This piece grips a bicycle's 1.2 mm shift cable against a flat steel flange 2 mm thick, under an M5 bolt that presses with about 6 kN. From the bolt's axis on the flange's face, the cable passes 3.5 mm to the +x side, its line turned 22 degrees from y toward -x, and the flange has a notch 5.2 mm wide, centred on the x axis, with its floor at x -5.9 and its mouth at x -8.5. The cable pulls with up to 150 N and must neither slip nor be dragged aside while the bolt is tightened, on 300,000 derailleurs a year that live in rain and salt.

The washer must not turn with the bolt, so a tab 5 mm wide bends down into the notch, with 0.1 mm of play on each side. It reaches through the full thickness of the flange.

A groove of 0.7 mm radius lies on the cable's line. It is only 0.5 mm deep, so 0.7 mm of the cable stands out and takes the pressure before the washer can rest flat. If half the bolt's 6 kN reaches the cable, friction of 0.15 on both sides holds 900 N, six times the pull.

I make it of 2 mm DC01 sheet. It is blanked, then one stroke bends the tab with a 1 mm inside radius and coins the groove, so groove and tab stay in line. The bolt hole is 5.2 mm, and black zinc protects the steel.

CAD program (OpenSCAD, mm):

```openscad
// Clamp washer.

$fn = 96;

SHEET = 2;  // the sheet's thickness
BEND_R = 1;  // the bend's inside radius
BOLT_HOLE = 5.2;
CLAMP = [-0.5, 16];
NOTCH_X = -6.4;
NOTCH_W = 5.2;
WASHER_X = NOTCH_X - CLAMP[0] + 0.1;
WASHER_Y = NOTCH_W / 2 - 0.1;
WASHER_TAB = 5;
// corners: x, y and, where rounded, the radius
WASHER = [[WASHER_X, -WASHER_Y], [-4.2, -WASHER_Y, 1], [-3, -5.5, 2], [7.5, -5.5, 2], [7.5, 1.5, 1], [5, 5, 1], [-2, 5.5, 4],
          [-4.2, WASHER_Y, 1], [WASHER_X, WASHER_Y]];
CABLE_OFF = 3.5;
CABLE_ANGLE = 22;
GROOVE_R = 0.7;
GROOVE_DEPTH = 0.5;  // coined under the washer
eps = 0.01;

function unit(v) = v / norm(v);

function arc(centre, r, start, end) =
    let (steps = max(1, ceil($fn * abs(end - start) / 360)))
    [for (i = [0 : steps])
        let (a = start + (end - start) * i / steps)
        centre + r * [cos(a), sin(a)]];

// The arc of radius r that rounds corner p between its neighbours.
function round_corner(before, p, after, r) =
    let (
        u = unit(before - p),
        v = unit(after - p),
        half = acos(u * v) / 2,
        centre = p + unit(u + v) * r / sin(half),
        tangent = p + u * r / tan(half) - centre,
        start = atan2(tangent.y, tangent.x),
        turn = (180 - 2 * half) * sign(cross(v, u))
    )
    arc(centre, r, start, start + turn);

function rounded(corners) =
    let (n = len(corners), pts = [for (c = corners) [c[0], c[1]]])
    [for (i = [0 : n - 1])
        each len(corners[i]) > 2
            ? round_corner(pts[(i + n - 1) % n], pts[i], pts[(i + 1) % n], corners[i][2])
            : [pts[i]]];

// A tab that leaves the sheet's top face at this point toward -x, and turns down.
module fold(x, z, width, leg) {
    outer = BEND_R + SHEET;
    bend_z = z - outer;
    rotate([90, 0, 0])
        linear_extrude(height = width, center = true)
            polygon(concat(
                [[x + eps, z]],
                arc([x, bend_z], outer, 90, 180),
                [[x - outer, z - leg], [x - BEND_R, z - leg]],
                arc([x, bend_z], BEND_R, 180, 90),
                [[x + eps, z - SHEET]]
            ));
}

module cable_groove() {
    rotate([0, 0, CABLE_ANGLE])
        translate([CABLE_OFF, 0, GROOVE_DEPTH - GROOVE_R])
            rotate([90, 0, 0])
                cylinder(h = 40, r = GROOVE_R, center = true);
}

module washer() {
    difference() {
        union() {
            linear_extrude(height = SHEET)
                polygon(rounded(WASHER));
            fold(WASHER_X, SHEET, 2 * WASHER_Y, WASHER_TAB);
        }
        translate([0, 0, -eps])
            cylinder(h = SHEET + 2 * eps, d = BOLT_HOLE);
        cable_groove();
    }
}

washer();
```
